- **Job:** join a robot's tubular shank to its wheeled foot, so that the foot comes off with its motor while this part stays on the shank.
- **Datum:** the shank's lower end. The shank is 40 mm outside and 37 mm inside, with two opposite 3 mm dowel holes 20 mm up, fore and aft.
- **Foot block:** its top face lies 9 mm below the datum. A round pilot of 32.55 mm rises 10 mm from it and must be centred.
- **Motor:** 32 mm diameter; it stands on the pilot and passes up into the shank.
- **Side plates:** 7 mm thick, inner faces 46 mm apart, left and right. Each has two 4.5 mm holes, 18 mm apart, 4.5 mm below the datum, for M4 × 14 screws.
- **Load:** 680 N sideways at the floor, 177 mm below the datum.
- **Quantity:** four a year.

Motor and shank leave a narrow ring between them, and the part's spigot has to live in it. A bore of 32.6 mm clears the motor and centres the pilot. A spigot of 36.7 mm leaves 0.15 mm of glue in the shank. The wall between is 2.05 mm.

The side force bends the spigot at its root with 680 × 177 = 120 N m. Its section modulus is 1,830 mm³, so the stress is 66 MPa, which 6061-T6 takes easily. The spigot is 32 mm long, and two 3 mm dowels through the shank clock it.

Below, a 9 mm high flange fills the space down to the foot block, with flat sides 46 mm apart for the plates. Its four M4 threads run through into the bore; the screws go in 7 mm and stop short of the pilot. The part is milled from a block.

The model, in FreeCAD:

```python
"""Foot socket. z points up the shank, whose lower end, the datum, lies at z = 24; x points sideways, toward a side plate."""

import FreeCAD as App
import Part
from FreeCAD import Vector

TUBE_BORE = 37
GLUE_GAP = 0.3  # on the diameter
DOWEL_D = 3
SPIGOT_DOWEL_Z = 20
FOOT_W = 46
FOOT_PAD = 29
FOOT_L = 45
FOOT_TOP = 24
FOOT_SEAM = 15  # the socket above it is bonded to the shank; the block below it comes off with the motor when the top row of screws is out
FOOT_SPIGOT = 32
SOCKET_SCREWS = [(y, (FOOT_SEAM + FOOT_TOP) / 2) for y in (-9, 9)]
SOCKET_SCREW_D = 4
MOTOR_D = 32
MOTOR_ROOM_D = MOTOR_D + 0.6
SPIGOT_D = TUBE_BORE - GLUE_GAP
X, Y, Z = Vector(1, 0, 0), Vector(0, 1, 0), Vector(0, 0, 1)
BOTH = (1, -1)


def dowel_holes_across(z, outside, inside):
    return [Part.makeCylinder(DOWEL_D / 2, (outside - inside) / 2 + 0.5, Vector(0, side * outside / 2, z), Y * -side) for side in BOTH]


SOCKET_SIDE_HOLES = [Part.makeCylinder(SOCKET_SCREW_D / 2, 13, Vector(side * FOOT_W / 2, y, z), X * -side)
                     for side in BOTH for y, z in SOCKET_SCREWS]
MOTOR_ROOM = Part.makeCylinder(MOTOR_ROOM_D / 2, FOOT_TOP + FOOT_SPIGOT - FOOT_SEAM, Vector(0, 0, FOOT_SEAM))
FOOT_SPIGOT_HOLES = dowel_holes_across(FOOT_TOP + SPIGOT_DOWEL_Z, SPIGOT_D, MOTOR_ROOM_D)


def foot_outline(z):
    a = Vector(-FOOT_W / 2, -FOOT_PAD / 2, z)
    b = Vector(FOOT_W / 2, -FOOT_PAD / 2, z)
    c = Vector(FOOT_W / 2, FOOT_PAD / 2, z)
    d = Vector(-FOOT_W / 2, FOOT_PAD / 2, z)
    return Part.Face(Part.Wire([
        Part.Arc(a, Vector(0, -FOOT_L / 2, z), b).toShape(),
        Part.LineSegment(b, c).toShape(),
        Part.Arc(c, Vector(0, FOOT_L / 2, z), d).toShape(),
        Part.LineSegment(d, a).toShape(),
    ]))


socket = foot_outline(FOOT_SEAM).extrude(Z * (FOOT_TOP - FOOT_SEAM))
socket = socket.fuse(Part.makeCylinder(SPIGOT_D / 2, FOOT_SPIGOT, Vector(0, 0, FOOT_TOP))).removeSplitter()
for hole in [MOTOR_ROOM, *SOCKET_SIDE_HOLES, *FOOT_SPIGOT_HOLES]:
    socket = socket.cut(hole)

result = socket.removeSplitter()
Part.show(result)
```
